Needed: 60,000 small sun gears a year for the slow stage of a two-stage planetary drive in a wearable hip motor. Datum: the underside of the sintered carrier disc that drives the gear; the disc is 2.4 mm thick, lies on the same axis, and its hole can be shaped to suit. Three planets run round the gear on 11.7 mm centres. They have 21 teeth of module 0.6 at 20°, are 7 mm wide and start 0.2 mm below the datum. At peak the disc brings 7.4 N m, shared by the three meshes, at speeds up to 520 rpm. The space is greased and sealed.

The centre distance fixes the teeth: 2 x 11.7 / 0.6 - 21 = 18. Each mesh carries 7.4 / (3 x 0.0054) = about 456 N. Over 7 mm of width that is about 350 MPa at the tooth root (form factor 0.31), with hard rolling contact on the flanks. So the gear is 16MnCr5, turned, hobbed and case-hardened.

I use the same teeth to drive it. They run on through the disc, turned down from 12 to 11 mm over the last 2.4 mm, and make a press-fit spline. The step left at the datum is a shoulder that sets the gear's depth in the disc. No key or separate hub is needed, and one hobbing pass cuts teeth and spline together.

The full teeth are 7.2 mm long and cover the planets' whole width. A 4 mm bore leaves 2.6 mm of metal under the roots.

The part in CadQuery (millimetres):

```python
"""Second sun. Its upper teeth are turned down to a spline, and leave a shoulder for the carrier disc. The disc's underside, the datum, is at z = -4.3."""

from math import acos, cos, pi, radians, sin, tan
import cadquery as cq

MODULE = 0.6
SUN_TEETH = 18
BACKLASH = 0.05
SECOND_Z = -11.5
CARRIER_Z = -4.3
CARRIER_T = 2.4


def gear(teeth, z, height, backlash=BACKLASH):
    """Involute teeth, one on +x."""
    pitch, pressure = MODULE * teeth / 2, radians(20)
    base, involute = pitch * cos(pressure), lambda a: tan(a) - a
    root, tip = pitch - 1.25 * MODULE, pitch + MODULE
    thick = pi * MODULE / 2 - backlash
    start = max(base, root)
    middle = (start + tip) / 2

    def at(r, side, tooth):
        half = thick / 2 / pitch + involute(pressure) - involute(acos(min(base / r, 1)))
        angle = 2 * pi * tooth / teeth + side * half
        return r * cos(angle), r * sin(angle)

    profile = cq.Workplane("XY", origin=(0, 0, z)).moveTo(*at(root, 1, -1))
    for k in range(teeth):
        profile = (
            profile.lineTo(*at(root, -1, k))
            .lineTo(*at(start, -1, k))
            .threePointArc(at(middle, -1, k), at(tip, -1, k))
            .lineTo(*at(tip, 1, k))
            .threePointArc(at(middle, 1, k), at(start, 1, k))
            .lineTo(*at(root, 1, k))
        )
    return profile.close().extrude(height)


CARRIER_D = 31
SUN_BORE = 4
SPLINE_D = 11

turned = (
    cq.Workplane("XY", origin=(0, 0, CARRIER_Z))
    .circle(CARRIER_D / 2)
    .circle(SPLINE_D / 2)
    .extrude(-CARRIER_Z)
)

result = (
    gear(SUN_TEETH, SECOND_Z, CARRIER_Z + CARRIER_T - SECOND_Z)
    .cut(turned)
    .faces(">Z")
    .workplane(origin=(0, 0, 0))
    .hole(SUN_BORE)
)
```
